Where a pool cleaner's hose tube turns on its fixed seat, a separate sliding piece is wanted between the tube's end and the seat's floor. On the common axis, the tube's end face is a ring from 35.2 to 39 mm in diameter, the socket is 40.4 mm wide at its floor, the floor's bore is 34.6 mm, and the gap to fill is 1.5 mm. Suction presses the faces together with 33 N, and 54 N at peaks; they turn slowly in chlorinated water with fine sand, must not leak noticeably, and may drag by no more than 0.15 N m. The yearly need is 50,000.

Low drag in chlorinated water decides the material. Acetal slides well but chlorine embrittles it, so the washer is HDPE.

It is a flat ring, 34.6 mm inside, 40 mm outside and 1.5 mm thick. It drops into the socket and lies under the tube's end. The 33 N spread over 221 mm² of contact, or 0.15 MPa, which closes the joint without loading the plastic much. With a friction of 0.1 at a mean radius of 18.6 mm the drag is 0.06 N m, and 0.10 N m at the peaks.

The ring is injection moulded. A flat, 0.6 mm deep on its edge, carries the gate, so that the scar can't rub on the socket's wall.

The part in CadQuery (millimetres):

```python
"""Thrust washer."""

import cadquery as cq

SEAT_Z = 206.6
SEAT_WALL = 2.4
SEAT_BORE_R = 17.3
WASHER_THICK = 1.5
WASHER_Z = SEAT_Z + SEAT_WALL  # suction presses the tube's end on the thrust washer with 33 N, for 0.06 N m of drag
WASHER_FLAT = 0.6  # on its edge, keeps the gate's scar off the seat
TUBE_R = 20


def washer(bore_r, outside_r, z):
    return (
        cq.Workplane("XY", origin=(0, 0, z))
        .circle(outside_r)
        .circle(bore_r)
        .extrude(WASHER_THICK)
    )


flat = (
    cq.Workplane("XY", origin=(TUBE_R - WASHER_FLAT, 0, WASHER_Z))
    .box(2 * WASHER_FLAT, 2 * TUBE_R, 3 * WASHER_THICK, centered=(False, True, True))
)

result = washer(SEAT_BORE_R, TUBE_R, WASHER_Z).cut(flat)
```
